- Job: the visible half of a switched Type F adapter. It receives the appliance's plug and carries the switch.
- Datum: socket axis and seam plane, +z toward the user, y up; mm.
- Plug: body 37 across, flats 32.2, keys 3.8 wide, pins 4.8 at x ±9.5. Standard well: 39 across, 17.5 deep, holes 5.5.
- Earth hooks above and below: 3.5 wide, between y 14.6 and 22 when spread, up to z 16.7.
- Rear shell: head radius 24.8, foot at y −51; lip 0.95 thick, 1.6 high, 1.05 inside the outline. Its tubes end at z −15.4 on the axis and z 4.6 at (±13, −22). Its props for the switch end at z 1.8, 0.2 behind the switch's back.
- Screws: 2.9 diameter, reaching 9 beyond those ends.
- Contact carrier: front face at z 0.4, centre bore 6.1. Its tray's upper wall has its outside at y 4.4, and a duct round the lower earth arm reaches the front face.
- Shutter: slides in y; top of its stem at z −1.9.
- Switch: frame 27 x 14.4 x 2, face at z 16.5, centre y −35.7, inserted from behind.
- Loads: 150 N push, 54 N pull; 10 N on the rocker.
- 125 °C ball pressure; flame retardant.
- 300,000 a year.

The plug's push and pull both land on the well's floor, so a 6 mm boss grows from its middle and takes the centre screw. Two more bosses stand between well and switch. All have 2.5 mm pilots for the 2.9 screws.

The material is flame-retardant PC, for the 125 °C test, injection moulded along the axis. The outer wall is 2 mm, the well's wall 1.4 and its floor 1.6. Slots 5.6 wide let the earth hooks into the well and stop 2 mm below the face, which keeps the rim whole.

The front stands at z 19.5, with a panel sunk 1 mm round the switch. With a 2 mm wall behind it, that puts the frame's seat at z 16.5. Eight ribs, each crushed by 0.1, grip the frame without clips, and a funnel leads it in. A press on the rocker pushes the frame off its seat; if the ribs slip, the rear shell's props stop it after 0.2 mm.

A rail under the floor, 1.2 wide, keeps the shutter's stem down with 0.3 play but lets it tilt. Two short ribs square the carrier on its round boss.

The model, in CadQuery:

```python
"""Front shell."""

import math
import cadquery as cq

HEAD_R, AXIS_H, FOOT_W, FOOT_SAG, CORNER_R = 24.8, 51, 37.4, 1, 5
WAIST = 14  # the flanks leave the round head this many degrees below its widest line
FRONT = 19.5
REAR = 14
FRONT_EDGE = 1.5
RIM_EDGE = 0.7
DRAFT = 0.5
FRONT_DRAFT = 0.75
SEAM = 0.2
WALL = 2
THIN = 1.4
RIB = 1.3
LIP = 1.05
LIP_H = 1.6
FIT = 0.1
PLAY, SLIDE, LEAD_IN = 0.2, 0.3, 10  # clearances a side, and the angle of a mouth
PANEL_BORDER, PANEL_RING, PANEL_DEEP, PANEL_SLOPE = 2.8, 24.3, 1, 30
WINDOW_L, WINDOW_W, WINDOW_SLOPE, SWITCH_Y = 26, 13.2, 12, -35.7
CEILING = FRONT - PANEL_DEEP - WALL
WELL_D, WELL_DEEP, HOLE_D, PITCH = 39, 17.5, 5.5, 19
LUGS_APART, LUG_DOWN, GROOVE_W = 33, 3, 5.8
SLOT_W, SLOT_Y, SLOT_L, SLOT_DOWN = 5.6, 14.6, 7.6, 2
FLOOR = FRONT - WELL_DEEP
FLOOR_BACK = FLOOR - 1.6
PLUG_L = 20
FACE = -REAR - PLUG_L
PINS = [(-PITCH / 2, 0), (PITCH / 2, 0)]
SCREW_L = 25
BITE = 9
PILOT_D = 2.5
BOSS_D = 6
RECESS = 2.6
SCREWS = [(-13, -22), (13, -22)]
MID_JOINT = FACE + RECESS + SCREW_L - BITE  # where the bosses of the two shells meet
LOW_JOINT = -REAR + RECESS + SCREW_L - BITE
RAMP = 45
RAMP_L = 5
RAMP_EDGE = 0.5
WING_Y = 2.9
STEM_H = 4.4
STEM_TOP = 13.4
BAR = 1.2
TILT_ROOM = 1.2
RAMP_H = RAMP_EDGE + RAMP_L * math.tan(math.radians(RAMP))
SHUTTER_Z = FLOOR_BACK - TILT_ROOM - RAMP_H
SPRING_FITTED = 9
SPRING_Y = -(BOSS_D / 2 + PLAY + BAR)
SPRING_END = SPRING_Y - SPRING_FITTED
FRAME_L = 27
FRAME_W = 14.4
FRAME_T = 2
FENCE_H, CRUSH_D, CRUSH = 4, 1.2, 0.1  # the frame is pressed in between ribs, and crushes each by this much


def arc_wire(arcs, inset, z):
    """A closed wire of tangent arcs (x, y, radius), counterclockwise; hollow arcs have a negative radius."""
    normals = []
    for (x0, y0, r0), (x1, y1, r1) in zip(arcs, arcs[1:] + arcs[:1]):
        normals.append(math.atan2((y0 - y1) / (r1 - r0), (x0 - x1) / (r1 - r0)))
    edges = []
    for i, (x, y, r) in enumerate(arcs):
        start, end = normals[i - 1], normals[i]
        if r > 0:
            turn = (end - start) % (2 * math.pi)
        else:
            turn = -((start - end) % (2 * math.pi))
        points = [
            cq.Vector(x + (r - inset) * math.cos(a), y + (r - inset) * math.sin(a), z)
            for a in (start, start + turn / 2, start + turn)
        ]
        edges.append(cq.Edge.makeThreePointArc(*points))
    return cq.Wire.assembleEdges(edges)


def pull(arcs, z0, z1, angle=DRAFT):
    """A solid on tangent arcs from z0 to z1; it narrows on the way by the mould's draft."""
    inset = abs(z1 - z0) * math.tan(math.radians(angle))
    return cq.Workplane(obj=cq.Solid.makeLoft([arc_wire(arcs, 0, z0), arc_wire(arcs, inset, z1)], True))


def rounding(a, b, r):
    """The arc of radius r that rounds the corner between the arcs a and b."""
    dx, dy = b[0] - a[0], b[1] - a[1]
    d = math.hypot(dx, dy)
    along = ((a[2] - r) ** 2 - (b[2] - r) ** 2 + d**2) / (2 * d)
    aside = math.sqrt((a[2] - r) ** 2 - along**2)
    return (a[0] + (along * dx + aside * dy) / d, a[1] + (along * dy - aside * dx) / d, r)


def flip(arc):
    """The same arc on the other side of the middle."""
    return (-arc[0], arc[1], arc[2])


def outline(inset=0):
    """The body at the seam: round head, hollow flanks and a slightly crowned foot."""
    ux, uy = -math.cos(math.radians(WAIST)), -math.sin(math.radians(WAIST))
    dx, dy = -FOOT_W / 2 - HEAD_R * ux, FOOT_SAG - AXIS_H - HEAD_R * uy
    flank_r = (dx**2 + dy**2) / (2 * (dx * ux + dy * uy))
    foot_r = ((FOOT_W / 2) ** 2 + FOOT_SAG**2) / (2 * FOOT_SAG)
    head = (0, 0, HEAD_R)
    flank = ((HEAD_R + flank_r) * ux, (HEAD_R + flank_r) * uy, -flank_r)
    foot = (0, foot_r - AXIS_H, foot_r)
    corner = rounding(flank, foot, CORNER_R)
    arcs = [head, flank, corner, foot, flip(corner), flip(flank)]
    return [(x, y, r - inset) for x, y, r in arcs]


def screw_posts(body, places, z0, z1, outer, bore):
    """Adds posts from z0 to z1, cored from their tips."""
    posts = cq.Workplane(origin=(0, 0, z0)).pushPoints(places).circle(outer / 2).extrude(z1 - z0, taper=DRAFT)
    cores = cq.Workplane(origin=(0, 0, z1)).pushPoints(places).circle(bore / 2).extrude(z0 - z1, taper=DRAFT)
    return body.union(posts).cut(cores)


def well(wall=0):
    """The socket's well with its four guide lugs; with a wall, its outside."""
    bottom = FLOOR_BACK if wall else FLOOR
    cup = (
        cq.Workplane(origin=(0, 0, FRONT))
        .circle(WELL_D / 2 + wall)
        .extrude(bottom - FRONT, taper=FRONT_DRAFT)
        .edges("<Z")
        .fillet(0.4 + wall / 2)
    )
    lug = cq.Sketch().rect(10, 10).vertices().fillet(0.7)
    x, y = LUGS_APART / 2 + wall + 5, GROOVE_W / 2 + wall + 5
    for place in ((x, y), (-x, y), (-x, -y), (x, -y)):
        cup = cup.cut(
            cq.Workplane(origin=(*place, FLOOR_BACK))
            .placeSketch(lug)
            .extrude(FRONT - LUG_DOWN - wall - FLOOR_BACK, taper=DRAFT)
            .faces(">Z")
            .edges()
            .fillet(0.4)
        )
    return cup


def front_room():
    """The hollow of the front shell, with the rebate and the slots for the earth clips."""
    room = pull(outline(WALL), 0, CEILING, FRONT_DRAFT).edges(">Z").fillet(0.5)
    room = room.union(pull(outline(WALL - LIP), 0, LIP_H))
    room = room.cut(well(THIN))
    for side, end in ((1, FLOOR), (-1, FLOOR_BACK)):  # walls round each slot; the lower ones butt on the carrier's duct
        room = room.cut(
            cq.Workplane(origin=(0, side * (SLOT_Y + SLOT_L + RIB - 2), CEILING))
            .rect(SLOT_W + 2 * RIB, 4)
            .extrude(end - CEILING, taper=DRAFT)
        )
    slots = (
        cq.Workplane()
        .pushPoints([(0, -SLOT_Y - SLOT_L / 2), (0, SLOT_Y + SLOT_L / 2)])
        .rect(SLOT_W, SLOT_L)
        .extrude(FRONT - SLOT_DOWN, taper=DRAFT)
    )
    return room.union(slots)


def switch_fence():
    """The pocket for the switch's frame, with eight crush ribs and a funnel."""
    fence = (
        cq.Workplane(origin=(0, 0, CEILING))
        .placeSketch(
            cq.Sketch()
            .rect(FRAME_L + 2 * (PLAY + THIN), FRAME_W + 2 * (PLAY + THIN))
            .vertices()
            .fillet(THIN)
        )
        .extrude(-FENCE_H, taper=DRAFT)
    )
    widening = 2 * FENCE_H * math.tan(math.radians(DRAFT))
    fence = fence.cut(
        cq.Workplane(origin=(0, 0, CEILING - FENCE_H))
        .rect(FRAME_L + 2 * PLAY + widening, FRAME_W + 2 * PLAY + widening)
        .extrude(FENCE_H, taper=DRAFT)
    )
    for apart in ((FRAME_L + CRUSH_D - 2 * CRUSH, FRAME_W / 2), (FRAME_L / 2, FRAME_W + CRUSH_D - 2 * CRUSH)):
        fence = fence.union(
            cq.Workplane(origin=(0, 0, CEILING))
            .rarray(*apart, 2, 2)
            .circle(CRUSH_D / 2)
            .extrude(-FENCE_H, taper=DRAFT)
        )
    funnel = (
        cq.Workplane(origin=(0, 0, CEILING - FENCE_H))
        .rect(FRAME_L + 1, FRAME_W + 1)
        .extrude(FENCE_H - FRAME_T, taper=2 * LEAD_IN)
    )
    return fence.cut(funnel)


shell = pull(outline(), SEAM, FRONT, FRONT_DRAFT).edges(">Z").fillet(FRONT_EDGE)
shell = shell.cut(well())

sides = outline(PANEL_BORDER)[1:]
ring = (0, 0, -PANEL_RING)
tip = rounding(sides[0], ring, 0.8)
panel = [ring, tip, *sides, flip(tip)]
shell = shell.cut(pull(panel, FRONT, FRONT - PANEL_DEEP, PANEL_SLOPE))
rims = shell.faces(">Z").val().innerWires()
shell = shell.newObject([edge for rim in rims for edge in rim.Edges()]).fillet(RIM_EDGE)

shell = shell.cut(front_room())
shell = shell.cut(
    cq.Workplane(origin=(0, SWITCH_Y, FRONT - PANEL_DEEP))
    .rect(WINDOW_L, WINDOW_W)
    .extrude(CEILING - (FRONT - PANEL_DEEP), taper=WINDOW_SLOPE)
)
shell = (
    shell.copyWorkplane(cq.Workplane(origin=(0, 0, FLOOR)))
    .pushPoints(PINS)
    .cskHole(HOLE_D, HOLE_D + 0.6, 90, FLOOR - FLOOR_BACK)
)
shell = shell.union(switch_fence().translate((0, SWITCH_Y, 0)))

# ribs that square the carrier
shell = shell.union(
    cq.Workplane(origin=(0, 0, FLOOR_BACK))
    .pushPoints([(x, WING_Y + SLIDE + FIT + 1.5 * RIB) for x, _ in PINS])
    .rect(5, RIB)
    .extrude(-2, taper=DRAFT)
)
# rail under the well's floor that keeps the shutter's stem down
shell = shell.union(
    cq.Workplane(origin=(0, (STEM_TOP + SPRING_END) / 2, FLOOR_BACK))
    .rect(BAR, STEM_TOP - SPRING_END - 2 * SLIDE)
    .extrude(SHUTTER_Z + STEM_H + SLIDE - FLOOR_BACK, taper=DRAFT)
)
shell = screw_posts(shell, [(0, 0)], FLOOR_BACK, MID_JOINT, BOSS_D, PILOT_D)
shell = screw_posts(shell, SCREWS, CEILING, LOW_JOINT, BOSS_D, PILOT_D)

result = shell
```
